Requirements for the crosspiece of a gas manifold, which receives the whole flow at its middle and sends half to each end. Its centre is the datum, x along its length, z up.

- At x = ±136.5 it meets two cross tubes, 6.35 mm outside, whose axes run along y at z = 0. Each has a 4.5 mm side port facing the centre.
- At x = 0 an inlet tube, 6.35 mm outside and 4.55 mm bore, joins from above.
- Flow: up to 20 l/min of nitrogen with moist HF, at 0.35 bar gauge at most.
- A hose hangs on the inlet with 5 N, at x = 239.
- Joints must be gas-tight and leave no pockets for acid.
- One per manifold, 40 a year.

Equal halves call for a straight tube fed exactly at its middle. I use 316L tube, 6.35 x 0.9 mm, so that all three neighbours weld to the same material.

It is sawn to length and both ends are milled to the cross tubes' radius. The saddles let each end close round its port without a separate tee. Their ears stop 1.2 mm short of the cross tube's axis, leaving tips about 0.2 mm thick instead of a feather edge.

A 4.5 mm port is drilled in the upper wall at the centre, close to the inlet tube's 4.55 mm bore.

The hose puts 5 x (239 + 136.5) / 273 = 6.9 N on the near end. The bending moment at the middle is 6.9 x 136.5 = 940 N mm, and the section modulus is 18.5 mm³, so the plain tube beside the joint sees about 51 MPa. The ported joint itself is weaker and needs a load test.

CAD program (FreeCAD, mm):

```python
"""Header."""

import FreeCAD as App
import Part
from FreeCAD import Vector

TUBE_D = 6.35
TUBE_WALL = 0.9
TUBE_BORE = TUBE_D - 2 * TUBE_WALL
TUBE_X = 136.5
COPE_EAR = 1.2  # a coped end stops this far from the other tube's axis
PORT_D = 4.5

end = Vector(TUBE_X - COPE_EAR, 0, 0)
length = 2 * (TUBE_X - COPE_EAR)
tube = Part.makeCylinder(TUBE_D / 2, length, end, Vector(-1, 0, 0))
bore = Part.makeCylinder(TUBE_BORE / 2, length, end, Vector(-1, 0, 0))
header = tube.cut(bore)

cope = Part.makeCylinder(TUBE_D / 2, 2 * TUBE_D, Vector(TUBE_X, -TUBE_D, 0), Vector(0, 1, 0))
header = header.cut(cope)
header = header.cut(cope.rotated(Vector(0, 0, 0), Vector(0, 0, 1), 180))

port = Part.makeCylinder(PORT_D / 2, TUBE_D)
header = header.cut(port)

result = header
Part.show(result)
```
